This is the fixed base of a loading robot, 400 a year. Heights are from the table, the rest from the waist axis.

- Table: four M10 on a 160 mm square; low locating pins near the corners touch 93 mm to the right and rear.
- Waist reducer's output, at 190 mm: 84 mm spigot, eight M8 on a 66 mm circle, 4 mm pin at radius 33 in front, 33 mm cable hole. Its seal is at 195.
- Ring, 140 mm bore, standing at 175; its drains' sills at 185.
- Stop post, 86 mm behind: foot 76 × 19 mm, two M8 56 mm apart, 3.5 kN sideways from the drive. In a crash it bends at about 9 kN and is renewed; the base must bear that unharmed.
- Upright connector plate, 147 mm behind; its devices need a 92 × 122 mm window.
- Bottom lid, 144 mm across; with gasket and heads 7.8 mm thick.

Drives bring 300 N m of twist, 400 N m of tilt. Coolant runs down inside the ring.

The base has to join a square table, a round joint and a box of connectors, so I cast it in A356, in sand, round one core. The core is held and emptied through the bottom opening and the rear window.

The column is 154 mm across with walls of about 7 mm. Taken as a plain square tube of 148 mm, its section modulus is about 177 cm³, so 400 N m gives only 2.3 MPa.

Four corner pads carry the foot. Only they touch the table, and their right and rear edges are milled at 93 mm for the pins. The bottom lid's face lies 9 mm up, which clears its 7.8 mm stack.

The crown inside the ring has a 12 mm floor under the reducer's output. Around it a gutter at 186 mm catches coolant 9 mm below the seal and 1 mm above the drains' sills. The stop's foot sits in a pocket 3 mm deep, so its screws take no shear. In a crash the 9 kN come about 45 mm above the pocket's floor. That is 405 N m, which pulls on the far screw, 66 mm from the foot's other end, with about 6 kN; an M8 of class 8.8 is tightened to about 17 kN. The two screws' grip holds some 5 kN by friction. The other 4 kN press on the pocket's end, 19 × 2.5 mm, with 84 MPa, and A356 in T6 yields at about 165 MPa. The column gets at most 9 kN × 217 mm, or 11 MPa.

The model, in build123d:

```python
"""Pedestal."""

import math
from dataclasses import dataclass, replace
from functools import cache
from build123d import *

ARM_LENGTH = 250
STOCK, DRAFT, LEAD_IN = 2, 1, 0.5  # machining stock on castings; degrees; chamfer at the mouth of a seat
PITCH = {3: 0.5, 4: 0.7, 5: 0.8, 6: 1.0, 8: 1.25, 10: 1.5}
TAP_DRILL = {3: 2.5, 4: 3.3, 5: 4.2, 6: 5.0, 8: 6.8, 10: 8.5}
CLEARANCE = {3: 3.4, 4: 4.5, 5: 5.5, 6: 6.6, 8: 8.4, 10: 11}  # ISO 273, medium; fine for the piloted M8 circles
CAP_HEAD = {3: (5.5, 2.5), 4: (7, 3), 5: (8.5, 4), 6: (10, 5), 8: (13, 6), 10: (16, 8)}  # ISO 4762: head, key
WASHER = {4: (4.3, 9, 0.8), 5: (5.3, 10, 1), 10: (10.5, 20, 2)}  # ISO 7089: bore, outside, thickness
DOWEL_PRESS = 4.98
DOWEL_LENGTH = 12
PIN_HALF = 4
PIN_GRIP = 0.02
ZERO_SLOT, ZERO_DEPTH = 5, 2  # one on each side of every joint; a flat gauge enters both when the axis stands at 0
STOP_PLATE = 19.05
STOP_FOOT = (76, 12)
STOP_SUNK = 3
STOP_SCREWS = 56
STOP_RADIUS = {"J1": 86, "J3": 71}
FOOT, FOOT_TOP, FOOT_PAD, FOOT_RELIEF, FOOT_BOLTS = 190, 20, 28, 8, 160
FOOT_DATUM = 93  # machined edges, right and rear, that are pushed against pins in the table
FOOT_BOSS, FOOT_BOSS_TOP = (-62, -14, 92), 38
COLUMN, COLUMN_CORNER, COLUMN_TOP, COLUMN_WALL = 154, 36, 175, 7
TAIL_FACE, TAIL_WIDTH = -147, 132  # connector box behind the column
TAIL_WINDOW = (-46, 46, 24, 146)
BELLY_FACE, BELLY_WALL, BELLY_OPENING, BELLY_LID, BELLY_SEAT = 9, 9, 120, 144, 154  # opening under the column
RING_ID = 140
RING_SCREWS, RING_SCREW_HEIGHT = (135, 225), 5.5  # degrees from the front
CROWN_TOP, CROWN_UNDERSIDE = 193, 178  # boss inside the ring
GUTTER, GUTTER_FLOOR = 120, 186  # round the crown, 9 under the J1 seal: it takes the coolant that runs down the neck
SHOULDER_REAR = -130
J1_FACE = 215
J2_FACE = 72
J3_FACE = 66
J4_FACE = 49
J5_FACE = 55
FLANGE_LENGTH = 17
FLANGE_COLLAR = 6.5
OUTPUT_PROUD = 5
SPOUT = 24
PEDESTAL_EARTH_AT = (40, 167)


@dataclass(frozen=True)
class Reducer:
    """Strain wave unit. Its flange seats on z = 0, the pilot lies below and the output looks toward +z."""
    size: int
    ratio: int
    gear: float
    flange: float
    height: float
    pilot: float
    depth: float
    case_bolts: tuple  # circle, count, thread
    output: float
    output_bolts: tuple
    shaft: float
    bore: float
    back_circle: float
    grams: int

    @property
    def face(self):
        return self.height + OUTPUT_PROUD

    @property
    def name(self):
        return f"Size {self.size} ratio {self.ratio}"

    @property
    def pin(self):
        return 4 if self.size > 14 else 3


SIZE_32 = Reducer(32, 80, 80, 138, 20, 112, 26, (125, 12, 6), 84, (66, 8, 8), 45, 33, 88, 3000)
SIZE_25 = Reducer(25, 80, 63, 107, 18, 85, 22, (96, 10, 5), 68, (54, 8, 6), 38, 27, 71, 1600)
SIZE_20 = Reducer(20, 50, 50, 93, 16, 70, 20, (82, 8, 5), 56, (44, 8, 5), 30, 20, 58, 1000)
SIZE_17 = Reducer(17, 50, 43, 79, 14, 60, 15, (69, 6, 4), 46, (34, 6, 4), 8, 0, 0, 650)
SIZE_14 = Reducer(14, 50, 35, 73, 14, 56, 22, (65, 6, 3), 54, (47, 6, 3), 14, 8.04, 0, 550)
REDUCERS = {"J1": SIZE_32, "J2": replace(SIZE_32, ratio=100), "J3": SIZE_25, "J4": SIZE_20, "J5": SIZE_17, "J6": SIZE_14}
FRONT, REAR, LEFT, RIGHT, UP, DOWN = (1, 0, 0), (-1, 0, 0), (0, 1, 0), (0, -1, 0), (0, 0, 1), (0, 0, -1)


def seat(at, out, across=None):
    """A frame on a face. Seen from outside, its y is up on upright faces."""
    usual = {FRONT: LEFT, REAR: RIGHT, LEFT: REAR}.get(tuple(out), FRONT)
    return Plane(origin=at, x_dir=across or usual, z_dir=out).location


def on_round(diameter, degrees, z):
    """A frame on the outside of an upright cylinder."""
    return Rot(0, 0, degrees) * seat((diameter / 2, 0, z), FRONT)


def polar(radius, degrees):
    return radius * math.cos(math.radians(degrees)), radius * math.sin(math.radians(degrees))


def bolt_circle(diameter, count, start=None):
    return [polar(diameter / 2, (180 / count if start is None else start) + 360 * k / count) for k in range(count)]


def corners(length, width):
    return [(a * length / 2, b * width / 2) for a, b in ((-1, -1), (1, -1), (1, 1), (-1, 1))]


def oblong(u0, u1, v0, v1, r):
    return [(u0 + r, v0 + r, r), (u1 - r, v0 + r, r), (u1 - r, v1 - r, r), (u0 + r, v1 - r, r)]


def centred(length, width, r):
    return oblong(-length / 2, length / 2, -width / 2, width / 2, r)


def normals(circles):
    """The outward normal of the tangent from each circle to the next."""
    found = []
    for (u, v, r), (u2, v2, r2) in zip(circles, circles[1:] + circles[:1]):
        angle = math.atan2(v2 - v, u2 - u) - math.acos((r - r2) / math.hypot(u2 - u, v2 - v))
        found.append(Vector(math.cos(angle), math.sin(angle)))
    return found


def outline(circles):
    """The face inside a band of arcs and tangents laid anticlockwise round the circles."""
    sides, edges = normals(circles), []
    for k, (u, v, r) in enumerate(circles):
        u2, v2, r2 = circles[(k + 1) % len(circles)]
        centre, before, after = Vector(u, v), sides[k - 1], sides[k]
        turn = math.atan2(before.cross(after).Z, before.dot(after))
        half = math.degrees(turn % math.tau if r > 0 else turn) / 2
        edges.append(Edge.make_three_point_arc(centre + before * r, centre + before.rotate(Axis.Z, half) * r, centre + after * r))
        edges.append(Edge.make_line(centre + after * r, Vector(u2, v2) + after * r2))
    return Face(Wire(edges))


def drafted(circles, height, taper=DRAFT, edge=0):
    """An outline drawn up (or down) from z = 0 with draft, its far edge rounded."""
    if height < 0:
        return Rot(180, 0, 0) * drafted([(u, -v, r) for u, v, r in reversed(circles)], -height, taper, edge)
    with BuildPart() as lump:
        extrude(outline(circles), height, dir=UP, taper=taper)
        if edge:
            fillet(lump.faces().sort_by(Axis.Z)[-1].edges(), edge)
    return lump.solid()


def prism(circles, z0, z1):
    return Pos(0, 0, z0) * drafted(circles, z1 - z0, 0)


def boss(at, radius, z0, z1, taper=2):
    """A round boss with that radius at z0, drafted toward z1."""
    far = radius - abs(z1 - z0) * math.tan(math.radians(taper))
    plane = Plane((*at, z0), x_dir=FRONT, z_dir=UP if z1 > z0 else DOWN)
    return Solid.make_cone(radius, far, abs(z1 - z0), plane) if taper else Solid.make_cylinder(radius, abs(z1 - z0), plane)


def chamfered(section):
    """The corners (r, z) of a section whose points may carry a chamfer as a third number."""
    points = []
    for k, (r, z, *cut) in enumerate(section):
        for other in (section[k - 1], section[(k + 1) % len(section)]) if cut else ():
            share = cut[0] / math.dist((r, z), other[:2])
            points.append((r + (other[0] - r) * share, z + (other[1] - z) * share))
        if not cut:
            points.append((r, z))
    return points


def turned(section):
    with BuildPart() as piece:
        with BuildSketch(Plane.XZ):
            Polygon(*chamfered(section), align=None)
        revolve(axis=Axis.Z)
    return piece.part


def face_off(frame, circles=None, depth=40):
    """Machines away what stands above the frame's plane, all over or within an outline."""
    add(frame * prism(circles or centred(1200, 1200, 10), 0, depth), mode=Mode.SUBTRACT)


@dataclass
class Holes:
    """Like holes that go from a frame's plane toward its -z. kind: drill, ream, flat (counterbore), spot (face), mill or bore."""
    frame: Location
    points: list
    d: float
    depth: float
    kind: str = "drill"
    through: bool = False
    thread: int = 0
    thread_depth: float = 0
    above: float = 0  # height of metal above the plane that the tool also takes
    fine_pitch: float = 0

    def seats(self, lift=0):
        return [self.frame * Pos(u, v, lift) for u, v in self.points]

    def section(self):
        r, floor = self.d / 2, -self.depth
        tip = 0 if self.through or self.kind not in ("drill", "ream") else r / math.tan(math.radians(59))
        if self.thread and self.through:
            wall = [(self.thread / 2, floor), (self.thread / 2, 0)]
        elif self.thread:
            wall = [(r, floor), (r, -self.thread_depth), (self.thread / 2, -self.thread_depth), (self.thread / 2, 0)]
        elif self.kind == "bore":
            wall = [(r, floor), (r, -LEAD_IN), (r + LEAD_IN, 0)]
        elif self.kind == "ream" and not self.through:
            wall = [(r - 0.1, floor), (r - 0.1, floor + 1), (r, floor + 1), (r, 0)]
        else:
            wall = [(r, floor), (r, self.above)]
        return [(0, floor - tip), *wall, (0, wall[-1][1])]

    def rooms(self):
        tool = turned(self.section())
        return [at * tool for at in self.seats()]


@dataclass
class Pocket:
    """An oblong or a slot, milled from a frame's plane toward its -z."""
    frame: Location
    circles: list
    depth: float
    kind: str = "pocket"

    def rooms(self):
        return [self.frame * prism(self.circles, -self.depth, 0)]


def slot(frame, start, stop, depth=ZERO_DEPTH, width=ZERO_SLOT):
    return Pocket(frame, [(*start, width / 2), (*stop, width / 2)], depth)


def tapped(frame, points, m, length):
    return Holes(frame, points, TAP_DRILL[m], length + 3 * PITCH[m], thread=m, thread_depth=length)


def tapped_through(frame, points, m, wall):
    return Holes(frame, points, TAP_DRILL[m], wall, through=True, thread=m, thread_depth=wall)


def clear(frame, points, m, wall):
    return Holes(frame, points, CLEARANCE[m], wall, through=True)


def dowelled(frame, points, d=DOWEL_PRESS, length=DOWEL_LENGTH / 2):
    return Holes(frame, points, d, length + 1.5, "ream")


def bored(frame, d, depth, through=False):
    return Holes(frame, [(0, 0)], d, depth, "bore", through)


def milled(frame, d, depth, through=False, points=((0, 0),), above=0):
    return Holes(frame, list(points), d, depth, "mill", through, above=above)


def drill(holes):
    for group in holes.values():
        add(group.rooms(), mode=Mode.SUBTRACT)


def lifted(frame, z):
    return frame * Pos(0, 0, z)


def flipped(frame, z=0):
    """The frame on the far side of a wall, looking the other way."""
    return frame * Pos(0, 0, z) * Rot(180, 0, 0)


HOME = Location()
HUB = {
    "J1": seat((0, 0, J1_FACE - SIZE_32.face), UP),
    "J2": seat((0, J2_FACE + SIZE_32.face, 0), RIGHT),
    "J3": seat((0, J3_FACE + SIZE_25.face, ARM_LENGTH), RIGHT),
    "J4": seat((J4_FACE + SIZE_20.face, 0, 0), REAR),
    "J5": seat((0, J5_FACE - SIZE_17.face, 0), LEFT),
    "J6": seat((-FLANGE_LENGTH, 0, 0), REAR, DOWN),
}
HUB_WALL = {"J1": 12, "J2": 12, "J3": 13, "J4": 11, "J5": 9, "J6": FLANGE_COLLAR}
HUB_RECESS = {"J1": 3, "J2": 4, "J3": 3, "J4": 2.5, "J5": 4}


def pin_point(bolts):
    """The clocking pin stands on a bolt circle, between two screws."""
    return [(bolts[0] / 2, 0)]


def hub_holes(joint):
    """Pilot recess, screw holes, their spot face, pin hole and cable way for a reducer's output."""
    unit, wall, recess = REDUCERS[joint], HUB_WALL[joint], HUB_RECESS[joint]
    circle, count, m = unit.output_bolts
    holes = {f"{joint} output recess": bored(lifted(HUB[joint], recess), unit.output, recess),
             f"{joint} screw seat": milled(flipped(HUB[joint], -wall - STOCK), circle + CAP_HEAD[m][0] + 2, STOCK, above=3 * (joint == "J5")),
             f"{joint} output screws": clear(HUB[joint], bolt_circle(circle, count), m, wall),
             f"{joint} output pin": dowelled(HUB[joint], pin_point(unit.output_bolts), unit.pin - PIN_GRIP, PIN_HALF)}
    if unit.bore:
        holes[f"{joint} cable way"] = milled(HUB[joint], SPOUT if unit is SIZE_20 else unit.bore, wall, through=True)
    return holes


STOP_POINTS = [(-STOP_SCREWS / 2, 0), (STOP_SCREWS / 2, 0)]


def stop_seat_holes(frame):
    """The foot is keyed in a pocket, so its screws take no shear."""
    return {"stop pocket": Pocket(frame, centred(STOP_FOOT[0] + 0.3, STOP_PLATE + 11, 5), STOP_SUNK),
            "stop screws": tapped(lifted(frame, -STOP_SUNK), STOP_POINTS, 8, 15)}


TAIL = seat((TAIL_FACE, 0, 0), REAR)
BELLY = seat((0, 0, BELLY_FACE), DOWN)
DECK = seat((0, 0, COLUMN_TOP), UP)
TAIL_SIDE_SCREWS = [(u, v) for u in (-52.5, 52.5) for v in (28, 85, 142)]
TAIL_END_SCREWS = [(0, TAIL_WINDOW[2] - 6.5), (0, TAIL_WINDOW[3] + 6.5)]  # below and above the window
BELLY_SCREWS = bolt_circle((BELLY_OPENING + BELLY_LID) / 2, 4)
SOLE = seat((0, 0, 0), DOWN)
WAIST_STOP = DECK * Pos(-STOP_RADIUS["J1"], 0) * Rot(0, 0, 90)
FOOT_POINTS = corners(FOOT_BOLTS, FOOT_BOLTS)
RING_SPIGOT = RING_ID - 0.2
PEDESTAL_HOLES = {
    **hub_holes("J1"),
    **{f"ring screw {k}": tapped(DECK * on_round(RING_SPIGOT, turn, RING_SCREW_HEIGHT), [(0, 0)], 4, 9) for k, turn in enumerate(RING_SCREWS, 1)},
    **stop_seat_holes(WAIST_STOP),
    "J1 zero": slot(DECK, (SHOULDER_REAR + 24, 0), (TAIL_FACE - 6, 0)),
    "foot bolts": clear(SOLE, FOOT_POINTS, 10, FOOT_TOP),
    "washer seats": Holes(lifted(HOME, FOOT_TOP), FOOT_POINTS, WASHER[10][1] + 2, WASHER[10][2], "spot", above=1),
    **{f"{name} datum edge": slot(SOLE * Rot(0, 0, turn), (-FOOT / 2, FOOT_DATUM + 10), (FOOT / 2, FOOT_DATUM + 10), FOOT_RELIEF - 1, 20)
       for name, turn in (("right", 0), ("rear", 90))},
    "bottom lid screws": tapped_through(BELLY, BELLY_SCREWS, 4, BELLY_WALL),
    "connector plate screws": tapped_through(TAIL, TAIL_SIDE_SCREWS, 4, 9),
    "connector plate end screws": tapped(TAIL, TAIL_END_SCREWS, 4, 8),
    "earth screw": tapped(TAIL, [PEDESTAL_EARTH_AT], 4, 7),
}


def column_plan(wall, rear):
    half, side, r = COLUMN / 2 - wall, TAIL_WIDTH / 2 - wall, COLUMN_CORNER - wall
    mid = half - r
    right = [(rear + 6, -side + 6, 6), (-72, -side - 16 - wall, -16 - wall), (-mid + 6, -mid, r), (mid, -mid, r)]
    return right + [(u, -v, radius) for u, v, radius in reversed(right)]


@cache
def pedestal_blank():
    parting = Pos(0, 0, FOOT_RELIEF)
    with BuildPart() as blank:
        add(parting * drafted(centred(FOOT, FOOT, 6), FOOT_TOP - FOOT_RELIEF, 2, 2))
        add(parting * drafted(column_plan(0, TAIL_FACE - 5), COLUMN_TOP + STOCK - FOOT_RELIEF))
        root = [e for e in blank.edges().filter_by_position(Axis.Z, FOOT_TOP - 0.01, FOOT_TOP + 0.01)
                if max(abs((e @ 0.5).X), abs((e @ 0.5).Y)) < FOOT / 2 - 6]
        fillet(root, 7)
        rear, front, side = FOOT_BOSS
        add(parting * drafted(oblong(rear, front, -side, side, 8), FOOT_BOSS_TOP - FOOT_RELIEF, 2, 5))
        for u, v in corners(FOOT - FOOT_PAD, FOOT - FOOT_PAD):
            add(Pos(u, v, FOOT_RELIEF) * drafted(centred(FOOT_PAD, FOOT_PAD, 6), -FOOT_RELIEF - STOCK, 2))
        add(boss((0, 0), BELLY_LID / 2 + 2, FOOT_RELIEF, BELLY_FACE - STOCK))
        add(boss((0, 0), RING_ID / 2 + STOCK, COLUMN_TOP + STOCK, CROWN_TOP + STOCK))
    return blank.part


@cache
def pedestal_room():
    floor, roof = BELLY_FACE + BELLY_WALL, COLUMN_TOP - 14
    with BuildPart() as room:
        add(Pos(0, 0, floor) * drafted(column_plan(COLUMN_WALL, TAIL_FACE + 9 - 3), roof - floor, edge=3))
        split(bisect_by=Plane.YZ.offset(TAIL_FACE + 9))
        add([lifted(WAIST_STOP, roof - COLUMN_TOP) * boss(at, 12, 0, -14, 5) for at in STOP_POINTS], mode=Mode.SUBTRACT)
        add(boss((0, 0), 54, roof, CROWN_UNDERSIDE - STOCK, 10))
        add(boss((0, 0), BELLY_OPENING / 2, floor, BELLY_FACE - STOCK, 0))
        add(TAIL * prism(oblong(*TAIL_WINDOW, 6), -10, 6))
    return room.part


with BuildPart() as piece:
    add(pedestal_blank())
    add(pedestal_room(), mode=Mode.SUBTRACT)
    face_off(SOLE)
    face_off(TAIL)
    add(BELLY * boss((0, 0), BELLY_SEAT / 2, 0, STOCK, 0), mode=Mode.SUBTRACT)
    crown = [(0, CROWN_TOP), (GUTTER / 2, CROWN_TOP), (GUTTER / 2, GUTTER_FLOOR), (RING_SPIGOT / 2, GUTTER_FLOOR, LEAD_IN), (RING_SPIGOT / 2, COLUMN_TOP)]
    add(turned([*crown, (200, COLUMN_TOP), (200, 200), (0, 200)]), mode=Mode.SUBTRACT)
    drill(PEDESTAL_HOLES)

result = piece.part
```
